Two antennas at the tail of a quadcopter need a holder that survives crashes; 10,000 a year. Take the deck's top at the craft's centre as origin, x right, y forward. The holder is carried by two round posts, 6 mm across and 25 mm tall, at (±14, -122), under a plate that closes them above. The video antenna's socket has its flange centre at y = -139, 13.9 mm up, facing upward and 33 degrees aft, with two holes 12.2 mm apart across the craft for 2.2 mm tapping screws, and a round body 4.1 mm across behind the flange; the antenna weighs 11 g and pulls 0.8 N at full throttle. A control antenna with a 4.6 mm round body, 49 mm long, and a soft 1.6 mm whip from each end lies crosswise at y = -155, 3.8 mm up. Two thin coaxial leads come from ahead at deck level, and two 4.5 mm battery leads pass between the posts above them.

The pull in flight is under 1 N, so crashes decide the material. I mould the holder in soft TPU, which bends and springs back where a rigid bracket would snap.

Two sleeves slide over the posts. Their 5.8 mm bores stretch by 0.2 mm and grip without screws, and at 24.8 mm tall they fit under the plate.

Two cheeks carry a shelf raked at 33 degrees for the socket. The space under the shelf is hollow for the coaxial leads, and the gap between the cheeks ahead of it lets the battery leads through. The three raked holes are drilled afterwards, so the mould needs no slides.

Struts run aft to two clips at x = ±23. Their lips overlap the control antenna by 0.45 mm a side, so it snaps in. The same softness lets the lips strip from the mould. Walls draft by 1 degree, but the two bores are straight, and their soft sleeves stretch off the core pins.

The part in CadQuery (millimetres):

```python
"""Tail mount. Slides over the tail standoffs; carries the antenna socket on its shelf and the dipole in its clips."""

import math
import cadquery as cq

ARM_T = 7
PLATE_T = 3
BOTTOM_T = 2.5
BUTTON_HEAD = 1.65
Z_BOTTOM = BUTTON_HEAD
Z_ARM = Z_BOTTOM + BOTTOM_T
Z_MIDDLE = Z_ARM + ARM_T
Z_DECK = Z_MIDDLE + PLATE_T
STANDOFF_D = 6
TAIL_POST = (14, -122)
SMA_AT = (-139, 28)
RAKE = 33
SMA_PITCH = 12.2
DIPOLE_Y = -155
DIPOLE_H = 3.8
DIPOLE_D = 4.6
DIPOLE_BODY = 24.5
CLIP_X, CLIP_W, CLIP_H, CLIP_WALL, CLIP_BARB, CLIP_PLAY, WHIP_SLOT = 23, 7, 7, 1.5, 0.45, 0.3, 2.4
STRUT_W, STRUT_H, STRUT_ROOTS, STRUT_SPREAD = 2.2, 4.2, (15.5, 10.5), 4
SOCKET_PILOT = 1.7
SOCKET_HOLE = 4.6
POST_SLEEVE_D, POST_BORE, MOUNT_H = 10, STANDOFF_D - 0.2, 24.8  # the soft sleeves stretch onto the standoffs
MOUNT_NOSE, MOUNT_FLARE, MOUNT_WALL = (9.5, -144), 23, 2.5  # its aft corner, and the angle of its cheeks
SHELF_FRONT, SHELF_T, COAX_WAY_W, COAX_NOTCH_H = -130.5, 6, 7, 4.5
DRAFT, SHUT_OFF = 1, 4
REACH = 200  # more than the size of the part


def pair(x, y):
    return [(-x, y), (x, y)]


def both_sides(half):
    """The corners (x, y) of a whole outline from those of its right half."""
    return half + [(-x, y) for x, y in half[::-1]]


def outline(corners, r):
    """A polygon whose lowest corners are rounded."""
    return cq.Sketch().polygon(corners + corners[:1]).vertices("<Y").fillet(r).reset()


SHELF = cq.Plane(
    origin=(0, SMA_AT[0], SMA_AT[1] - Z_DECK),
    xDir=(1, 0, 0),
    normal=(0, -math.sin(math.radians(RAKE)), math.cos(math.radians(RAKE))),
)
SOCKET_HOLES = [(0, SOCKET_HOLE, MOUNT_WALL), *[(x, SOCKET_PILOT, SHELF_T) for x, _ in pair(SMA_PITCH / 2, 0)]]  # place across, diameter, depth
SHELF_EDGE = cq.Plane(
    origin=(0, SHELF_FRONT, 0),
    xDir=(1, 0, 0),
    normal=(0, math.cos(math.radians(SHUT_OFF)), math.sin(math.radians(SHUT_OFF))),
)


def behind(plane, depth=0):
    """All the space more than so deep behind a plane."""
    return cq.Workplane(plane).workplane(offset=-depth).rect(REACH, REACH).extrude(-REACH)


def mount_plan(inset, front, r):
    """The wedge between the tail mount's cheeks, so far inside their outer faces."""
    (x, y), flare = MOUNT_NOSE, math.radians(MOUNT_FLARE)
    cheek = lambda at: x + (at - y) * math.tan(flare) - inset / math.cos(flare)
    return outline(both_sides([(cheek(y + inset), y + inset), (cheek(front), front)]), r)


def mount_hollow():
    """Under the shelf, open below and ahead: the way of the two coaxial leads."""
    back = MOUNT_NOSE[1] + MOUNT_WALL
    way = (
        cq.Workplane("XY")
        .moveTo(0, back + MOUNT_H / 2)
        .rect(COAX_WAY_W, MOUNT_H)
        .extrude(MOUNT_H, taper=DRAFT)
        .intersect(behind(SHELF, MOUNT_WALL))
    )
    wedge = (
        cq.Workplane("XY")
        .placeSketch(mount_plan(MOUNT_WALL, TAIL_POST[1], 1))
        .extrude(MOUNT_H, taper=DRAFT)
        .intersect(behind(SHELF, SHELF_T))
    )
    notch = (
        cq.Workplane("XY")
        .moveTo(0, back)
        .rect(COAX_WAY_W + 1, 4 * MOUNT_WALL)
        .extrude(COAX_NOTCH_H, taper=SHUT_OFF)
    )
    return way.union(wedge).union(notch).intersect(behind(SHELF_EDGE))


def tail_mount_moulding():
    """Two sleeves, two cheeks that carry a raked shelf, and two pairs of struts that end in clips."""
    (px, py), jaw = TAIL_POST, DIPOLE_D / 2
    crest, seat_end = DIPOLE_H + math.sqrt(jaw ** 2 - (jaw - CLIP_BARB) ** 2), DIPOLE_BODY + CLIP_PLAY

    # between the cheeks: the way of the battery leads
    gap = (
        cq.Workplane("XY")
        .placeSketch(mount_plan(MOUNT_WALL, py, 1))
        .extrude(MOUNT_H, taper=-DRAFT)
        .cut(behind(SHELF_EDGE))
    )

    mount = (
        cq.Workplane("XY")
        .placeSketch(mount_plan(0, py - 2.5, 2))
        .extrude(MOUNT_H, taper=DRAFT)
        .intersect(behind(SHELF))
    )
    y0, y1 = py - 4, DIPOLE_Y + 2
    for side in (-1, 1):
        for root, end in zip(STRUT_ROOTS, (CLIP_X + STRUT_SPREAD / 2, CLIP_X - STRUT_SPREAD / 2)):
            dx, dy = side * (root - end), y0 - y1
            strut = (
                cq.Workplane("XY")
                .pushPoints([(side * (root + end) / 2, (y0 + y1) / 2)])
                .slot2D(math.hypot(dx, dy) + STRUT_W, STRUT_W, math.degrees(math.atan2(dy, dx)))
                .extrude(STRUT_H, taper=DRAFT)
            )
            mount = mount.union(strut)
    mount = mount.cut(gap).cut(mount_hollow())

    sleeves = cq.Workplane("XY").pushPoints(pair(px, py)).circle(POST_SLEEVE_D / 2).extrude(MOUNT_H, taper=DRAFT)
    clips = (
        cq.Workplane("XY")
        .pushPoints(pair(CLIP_X, DIPOLE_Y))
        .rect(CLIP_W, DIPOLE_D + 2 * CLIP_WALL)
        .extrude(CLIP_H, taper=DRAFT)
    )
    mount = mount.union(sleeves).union(clips)

    # both lips are barbs, with a lead-in
    seat = (
        cq.Workplane("YZ")
        .moveTo(DIPOLE_Y - jaw + CLIP_BARB, crest)
        .threePointArc((DIPOLE_Y, DIPOLE_H - jaw), (DIPOLE_Y + jaw - CLIP_BARB, crest))
        .lineTo(DIPOLE_Y + jaw + 0.4, CLIP_H)
        .lineTo(DIPOLE_Y - jaw - 0.4, CLIP_H)
        .close()
        .extrude(seat_end, both=True)
    )
    # the whips pass the end stops
    whip_plan = outline(both_sides([(WHIP_SLOT / 2, DIPOLE_H - WHIP_SLOT / 2), (WHIP_SLOT / 2 + 0.2, CLIP_H)]), 1)
    whips = (
        cq.Workplane("YZ", origin=(0, DIPOLE_Y, 0))
        .placeSketch(whip_plan)
        .extrude(CLIP_X + CLIP_W, both=True)
    )
    mount = mount.cut(seat).cut(whips)

    # the bores, countersunk from below
    return (
        mount.copyWorkplane(cq.Workplane("YX"))
        .pushPoints([(y, x) for x, y in pair(px, py)])
        .cskHole(POST_BORE, POST_BORE + 1, 60)
    )


mount = tail_mount_moulding()
for x, d, depth in SOCKET_HOLES:
    mount = mount.copyWorkplane(cq.Workplane(SHELF)).pushPoints([(x, 0)]).hole(d, depth)

result = mount
```
